Hold the driven end of a ball screw against 1.5 kN either way. Datum: x 0 at the face toward the carriage, motor at -x; y from the centreline; z from the base's underside. The screw is at z 61. Its two sealed bearings, 28 mm outside and 16 mm wide together, go in from the motor's side and are clamped by a 41 mm flange with four M3 screws on a 35 mm circle. A 16.5 mm collar turns on each side of them.

The base's seat is at z 9.5 and 57 mm wide, with M5 threads at x -38 and -56 and 4 mm dowels at x -47, all at y ±15. A carriage tongue, 38 mm wide and up to z 39, and a guide block run in below the screw to x -24.7, and 6 mm further in a crash. The block's rail, 15 mm wide and up to z 22, ends at x -31. Two bumpers on M3 screws sit at y ±19.5, z 61. Stay within y ±29 and z 83, and below z 48 behind x -36, where a coupling turns. 1,500 yearly.

The guide block has to pass under the screw, so the housing is a bridge, milled from 6061-T6 bar. Its tunnel is 41 mm wide, reaches z 43 and is 32 mm deep, which leaves 7.3 mm beyond the block's normal end of travel and 1 mm beyond the rail.

The upright is 21 mm thick on two legs 7.5 mm wide. Behind, a foot 26.5 mm high takes the screws and stays clear under the coupling. It is weakest beside the tunnel's end, where 1.5 kN bends it at 1,500 × 38.25 / (2 × 7.5 × 26.5² / 6) = 33 MPa and adds 4 MPa of direct load.

The bearing seat is 28.01 mm across and 17 mm deep, with a shoulder that touches only the outer ring. The underside and this seat are cut in one set-up, since together they fix the screw's height. In front, an 18 mm bore leaves 0.75 mm round the collar and keeps coarse dirt from the bearings. Dust passes such a gap, and is left to the bearings' own seals.

The part in build123d (millimetres):

```python
"""Bearing housing. A bridge over the rail, which the leading guide block runs under. Its front face lies at x = 0."""

import math
from build123d import *

EDGE = 0.4  # broken edges and the mouths of holes
DIE_R = 0.5  # rounds the long edges of the underside
AXIS_Z = 61  # the screw's axis
PITCH = {3: 0.5, 4: 0.7, 5: 0.8}
TAP_DRILL = {3: 2.5, 4: 3.3, 5: 4.2}
CLEARANCE = {3: 3.4, 4: 4.5, 5: 5.5}
DRILL_PAST = 3  # pitches of drilled hole under a blind thread
DOWEL_SLIP = 4.03
HOUSING_Z = 9.5
HOUSING_T, HOUSING_L, HOUSING_HALF, HOUSING_TOP_Z, HOUSING_BEVEL, HOUSING_FOOT_T = 21, 62, 28, 81, 10, 26.5
TUNNEL_HALF, TUNNEL_Z, TUNNEL_R, TUNNEL_L = 20.5, 43, 5, 32
HOUSING_BOLTS = [(x, s * 15) for x in (-56, -38) for s in (-1, 1)]
HOUSING_DOWELS = [(-47, s * 15) for s in (-1, 1)]
FIXED_SEAT_D, FIXED_SEAT_DEPTH, SHOULDER_HOLE_D, SHOULDER_RELIEF = 28.01, 17, 23, 1.4
RETAINER_BORE = 18
RETAINER_CIRCLE = 35
RETAINER_THREAD = 7
RETAINER_HOLES = [(RETAINER_CIRCLE / 2 * math.cos(math.radians(a)), RETAINER_CIRCLE / 2 * math.sin(math.radians(a))) for a in range(45, 360, 90)]
BUMPER_THREAD = 6.5
HOUSING_BUMPERS = [(s * 19.5, AXIS_Z) for s in (-1, 1)]
DOWN = (Align.CENTER, Align.CENTER, Align.MAX)


def both_sides(half):
    """The corners (y, z, radius) of a symmetric section, from those of its +y half."""
    return half + [(-y, z, r) for y, z, r in reversed(half)]


def outline(corners):
    """A sketch of a polygon whose corners (u, v, radius) are rounded."""
    with BuildSketch() as sketch:
        Polygon(*[c[:2] for c in corners], align=None)
        for radius in sorted({c[2] for c in corners} - {0}):
            spots = [Vector(c[:2]) for c in corners if c[2] == radius]
            fillet([v for v in sketch.vertices() if any((Vector(v) - s).length < 1e-6 for s in spots)], radius)
    return sketch.sketch


def on_end(x, way, spots):
    """Places (y, z) on a face at x that looks along way (+1 or -1)."""
    return Locations(*[Plane((x, y, z), z_dir=(way, 0, 0)).location for y, z in spots])


def on_top(z, spots, x0=0):
    """Places (x, y) on a face at z that looks up."""
    return Locations(*[(x0 + x, y, z) for x, y in spots])


def bore(d, depth, mouth=0):
    """A hole at each current place, with a 45 degree lead-in."""
    Cylinder(d / 2, depth, align=DOWN, mode=Mode.SUBTRACT)
    if mouth:
        Cone(d / 2, d / 2 + mouth, mouth, align=DOWN, mode=Mode.SUBTRACT)


def tapped(size, depth):
    """A blind coarse thread at each current place, with the tap drill's hole under it."""
    bore(TAP_DRILL[size], depth + DRILL_PAST * PITCH[size])
    bore(size, depth, EDGE)


def housing_corners():
    return both_sides([(HOUSING_HALF, HOUSING_Z, DIE_R), (HOUSING_HALF, HOUSING_TOP_Z - HOUSING_BEVEL, 2), (HOUSING_HALF - HOUSING_BEVEL, HOUSING_TOP_Z, 2)])


foot_top = HOUSING_Z + HOUSING_FOOT_T
with BuildPart() as housing:
    with BuildSketch(Plane.YZ):
        add(outline(housing_corners()))
    extrude(amount=HOUSING_L, dir=(-1, 0, 0))
    with Locations((-HOUSING_T, 0, foot_top)):
        Box(HOUSING_L, 2 * HOUSING_HALF, HOUSING_TOP_Z, align=(Align.MAX, Align.CENTER, Align.MIN), mode=Mode.SUBTRACT)
    with BuildSketch(Plane.YZ):
        add(outline(both_sides([(TUNNEL_HALF, HOUSING_Z, 0), (TUNNEL_HALF, TUNNEL_Z, TUNNEL_R)])))
    extrude(amount=TUNNEL_L, dir=(-1, 0, 0), mode=Mode.SUBTRACT)
    with on_end(-HOUSING_T, -1, [(0, AXIS_Z)]):
        bore(FIXED_SEAT_D, FIXED_SEAT_DEPTH, EDGE)  # H7 for two bearings 7001
        bore(SHOULDER_HOLE_D, FIXED_SEAT_DEPTH + SHOULDER_RELIEF)
        bore(RETAINER_BORE, HOUSING_T)  # 0.75 mm clear round the front collar
    with on_end(-HOUSING_T, -1, [(y, AXIS_Z + z) for y, z in RETAINER_HOLES]):
        tapped(3, RETAINER_THREAD)
    with on_end(0, 1, HOUSING_BUMPERS):
        tapped(3, BUMPER_THREAD)
    with on_top(foot_top, HOUSING_BOLTS):
        bore(CLEARANCE[5], HOUSING_FOOT_T)
    with Locations(*[Plane((x, y, HOUSING_Z), z_dir=(0, 0, -1)).location for x, y in HOUSING_DOWELS]):
        bore(DOWEL_SLIP, HOUSING_FOOT_T, EDGE)

result = housing.part
```
